A screw-driven piston must slide without turning. Two identical keys, one above and one below, lock it to its barrel. Datum: the piston axis.

- Piston: 39.4 mm across, with two pockets 34 mm long and 8 mm wide, corner radii 2 mm, floors 16 mm from the axis. Two guide bands, 39.92 mm across, carry it in the bore and let it shift 0.04 mm to a side.
- Barrel: anodised aluminium, 40 mm bore, with two grooves 8 mm wide whose floors lie 22.8 mm from the axis.
- Torque on the piston: 1.27 N m continuous, 3.81 N m in a stall, either way.
- The piston may turn by no more than 1° in all.
- Sliding speed up to 250 mm/s over 80 mm, greased at assembly, 3 million double strokes.
- The barrel slides on afterwards and holds the keys in.
- 800 a year.

Pocket and groove already trap the key, so it needs no screw: a plain block dropped in is enough. Acetal slides on the anodised groove without scoring it. Both flanks are milled from one zero, since their spacing sets the play.

The block is 33.92 x 7.92 mm with 2 mm corners, which gives 0.08 mm of play in the pocket and again in the groove. Together that lets the piston turn about half a degree. A height of 6.6 mm stops 0.2 mm short of the groove's floor, so its top carries none of the piston's side load.

About 30 mm of straight flank stands 2.7 mm into the groove, 81 mm² a block. At a 21 mm lever, 1.27 N m shared by two blocks presses with 0.4 MPa, and a stall with 1.1 MPa. Chamfers of 0.3 mm ease the barrel over them.

The model, in FreeCAD:

```python
"""Guide block. z = 0 is the pocket's floor, 16 mm from the piston axis; z points outward, and x runs along the piston."""

import FreeCAD as App
import Part
from FreeCAD import Vector

EDGE_BREAK = 0.3
GUIDE_W, GUIDE_REACH = 8, 22.8  # anti-rotation grooves above and below
GUIDE_L = 34
GUIDE_R = 2
GUIDE_FLOOR = 16
GUIDE_PLAY, GUIDE_TOP_PLAY = 0.08, 0.2
GUIDE_H = GUIDE_REACH - GUIDE_TOP_PLAY - GUIDE_FLOOR

length = GUIDE_L - GUIDE_PLAY
width = GUIDE_W - GUIDE_PLAY
block = Part.makeBox(length, width, GUIDE_H, Vector(-length / 2, -width / 2, 0))
block = block.makeFillet(GUIDE_R, [e for e in block.Edges if e.BoundBox.ZLength > GUIDE_H / 2])
block = block.makeChamfer(EDGE_BREAK, [e for e in block.Edges if e.BoundBox.ZLength < 0.01])

result = block
Part.show(result)
```
